This floor carries a survey aircraft's electronics and roofs its parachute bay. Datum: aircraft origin, x forward, y left; underside at z = 1.

- Bulkhead faces at x = -141 and 28, each with slots 20.2 × 3.2 mm at y = ±24.
- Shell inside: 141 mm wide at the aft end, 148 mm from x = -100 forward.
- Bay walls meet the underside at y = ±44 to 45.5.
- Two spring cups, 33.4 mm across, pass through at x = -11 and -121, y = 0. Each pushes up with 8 N.
- Autopilot: M3 dampers at x = 12 and -30, y = ±28.
- Servo frames, 50 × 39 mm, centred at (-67, ±36.5).
- Radio 44 × 24 mm at (-12, 53); receiver 40 × 22 mm at (-12, -53).
- Leads pass at (20.5, -12) and (-67, ±62); a thin aerial lead at (-42, 62).
- As light as possible; one per aircraft, 60 a year.

Everything here either stands on a flat face or passes through one, so a plate of 3 mm birch plywood, cut by laser, suits it. All holes come from the same cut and are true to each other.

The plate is 169 × 138 mm and stays clear of the shell. Two tabs at each end, 20 mm wide and 3 mm long, fill the bulkheads' slots and take the load in shear instead of relying on glue at the edge.

The cups get 33.6 mm holes, which leaves a bond line round them. The dampers get 3.4 mm holes for M3.

Mass comes out where units bridge the gap. The window under each servo frame is 28 × 24 mm and leaves at least 6 mm of wood under the frame's edge. The one under the radio leaves 7 mm. A 62 × 22 mm window between the cups keeps 7 mm of wood beside each. Slots of 42 × 6 mm at the sides let the servo leads down.

The part in CadQuery (millimetres):

```python
"""Avionics tray. It is also the roof of the parachute's bay.

x and y are the aircraft's; z is counted from the tray's underside, which lies at z = 1 in the aircraft.
"""

import cadquery as cq

PLY = 3
GLUE = 0.1  # bond line
CLEAR = {2: 2.2, 3: 3.4, 4: 4.5}  # clearance holes by thread
REAR_X = -144
MIDDLE_X = 28
TRAY_HALF, TAB_W, TAB_Y = 69, 20, 24
CHUTE_WAY = (REAR_X + PLY, 9, 44)
CHUTE_X = sum(CHUTE_WAY[:2]) / 2
EJECTOR_PITCH = 110
SPRING_D = 30
CUP_WALL = 1.2
BOARD_X = -9
BOARD_HOLES = (42, 56)


def grid(pitches, x=0.0):
    return [(x + a * pitches[0] / 2, b * pitches[1] / 2) for a in (1, -1) for b in (1, -1)]


SPRING_X = [CHUTE_X + s * EJECTOR_PITCH / 2 for s in (1, -1)]
CUP_D = SPRING_D + 1 + 2 * CUP_WALL


def tray(aft, fore, half, holes=(), windows=()):
    """Spans two bulkheads, with tabs at its aft and fore ends; holes as (x, y, d), windows as (x, y, length, width)"""
    tabs = (
        cq.Workplane("XY")
        .pushPoints([(x, s * TAB_Y) for x in (aft, fore) for s in (1, -1)])
        .rect(2 * PLY, TAB_W)
        .extrude(PLY)
    )
    body = (
        cq.Workplane("XY")
        .center((aft + fore) / 2, 0)
        .rect(fore - aft, 2 * half)
        .extrude(PLY)
        .union(tabs)
    )
    for x, y, d in holes:
        body = body.cut(cq.Workplane("XY").center(x, y).circle(d / 2).extrude(PLY))
    for x, y, length, width in windows:
        window = (
            cq.Workplane("XY")
            .center(x, y)
            .rect(length, width)
            .extrude(PLY)
            .edges("|Z")
            .fillet(min(length, width, 12) / 2 - 0.5)
        )
        body = body.cut(window)
    return body


holes = [*((x, y, CLEAR[3]) for x, y in grid(BOARD_HOLES, BOARD_X)), *((x, 0, CUP_D + 2 * GLUE) for x in SPRING_X), (-42, 62, 6)]
sides = [(x, s * y, length, width) for x, y, length, width in ((-116, 31, 36, 16), (-116, 57, 36, 14), (-72, 62, 42, 6), (-67, 35, 28, 24), (-9, 30, 24, 14), (-12, 53, 24, 10))
         for s in (1, -1)]

result = tray(REAR_X + PLY, MIDDLE_X, TRAY_HALF, holes, [(CHUTE_X, 0, 62, 22), (20.5, -12, 7, 10), *sides])
```
